Fitters lead two drive belts onto their pulleys through a window in the side of a robot's arm, and afterwards the window has to be closed against dust and splashing water. The opening is about 45 × 97 mm, in a raised, milled seat of 78 × 130 mm. Measured from the window's centre, M5 threads lie at ±31 and ±57 mm, and a soft rubber gasket, 1 mm thick, lies between. Nothing presses on the cover but the gasket and the odd knock. It comes off for belt service, and 300 are needed a year.

A flat plate does this job, because the seat is flat. It measures 78 × 130 mm: 8 mm of edge outside each screw, and a rim of about 16 mm round the opening for the gasket. It ends flush with the raised seat all round.

The sheet is 3 mm 5052, which doesn't rust when the paint is scratched. With screws at the corners only, it is too limp to press on the gasket between them, as they lie 114 mm apart. To squeeze the gasket's 14 mm wide rubber (about 2 MPa) by 0.1 mm takes 2.8 N/mm, and under that load half the plate's width, 39 × 3 mm, would bow by about 1.0 mm, so water could get in at the middle of the long sides. So each long side has a screw at its middle too, at ±31 mm. That halves the span and cuts the bow to about 0.06 mm, less than the squeeze. The arm's designer is asked for two more M5 threads there in the seat, as deep as those at the corners, and the gasket's designer for two more 5.5 mm holes. Six 5.5 mm holes give the M5 screws some play. The corners have a 9 mm radius, so no sharp point catches a sleeve.

It is laser-cut in one pass with its holes, tumbled to take the edges off, and powder-coated.

CAD program (build123d, mm):

```python
"""Belt cover."""

from build123d import *

CLEAR = {3: 3.4, 4: 4.5, 5: 5.5, 6: 6.6, 8: 9, 10: 11, 12: 13.5, 20: 22}
BELT_COVER = (78, 130)
COVER_THICK = 3
COVER_RIM = 16


def corners(w, h, x=0, y=0):
    return [(x + i * w / 2, y + j * h / 2) for i, j in ((1, 1), (-1, 1), (-1, -1), (1, -1))]


def cover_spots(size):
    return corners(size[0] - COVER_RIM, size[1] - COVER_RIM)


def pierce(spots, d):
    with Locations(*spots):
        Circle(d / 2, mode=Mode.SUBTRACT)


size = BELT_COVER
middle_spots = [(way * (size[0] - COVER_RIM) / 2, 0) for way in (1, -1)]  # screws here hold the long sides down on the gasket

with BuildPart() as cover:
    with BuildSketch():
        RectangleRounded(*size, 9)
        pierce(cover_spots(size) + middle_spots, CLEAR[5])
    extrude(amount=COVER_THICK)

result = cover.part
```
